The base of the desk converter needs two rails, front and rear, to tie its feet together and carry the tracks in which the lift's lower rollers run. That makes 40,000 a year.

Take the left foot's inner face as the datum; the right foot's is 590 mm away. Both feet are 30 mm high and stand 5 mm above the desk. A track 18 mm high is fixed to the rail's inner face from 14 to 214 mm, its lower edge 7 mm above the desk. The roller presses down with up to 230 N when it stands at 197 mm. The rail must not sag on to the desk.

In front of the front rail, 44 mm are free before the keyboard board's corners. The joints at both feet will be closed all round, and the base is painted afterwards.

The rail is a beam between the feet with one heavy point load. Taken as simply supported, 230 N at 197 mm of 590 gives 30 Nm. A 10 x 25 mm tube with a 1.5 mm wall has a section modulus of about 507 mm³, so the stress is 60 MPa, well inside S235. It sags about 0.6 mm, with 5 mm to the desk.

Standing the tube on edge puts the 25 mm where the bending is and leaves a tall enough face for the 18 mm track. It also keeps the rail only 10 mm thick.

It is sawn from stock tube to 590 mm and welded between the feet. Welding closes both ends, so a 3 mm hole in the middle of the underside lets the hot air out. It is out of sight there.

The part in CadQuery (millimetres):

```python
"""Rail. It lies along x with its middle at the origin: the left foot's inner face is at x = -295, and the underside, level with the feet's, at z = -12.5."""

import cadquery as cq

BASE_W = 620
FOOT_W = 15
RAIL_W, RAIL_H = 10, 25
WALL, TUBE_R = 1.5, 2  # wall thickness and outer corner radius
VENT = 3  # hole in the underside, as both ends are welded shut
RAIL_L = BASE_W - 2 * FOOT_W
width = RAIL_W
height = RAIL_H
length = RAIL_L
vent = True

bore = (
    cq.Workplane("XY")
    .box(length, width - 2 * WALL, height - 2 * WALL)
    .edges("|X")
    .fillet(TUBE_R - WALL)
)
part = (
    cq.Workplane("XY")
    .box(length, width, height)
    .edges("|X")
    .fillet(TUBE_R)
    .cut(bore)
)
if vent:
    part = part.cut(cq.Workplane("XY").circle(VENT / 2).extrude(-height))

result = part
```
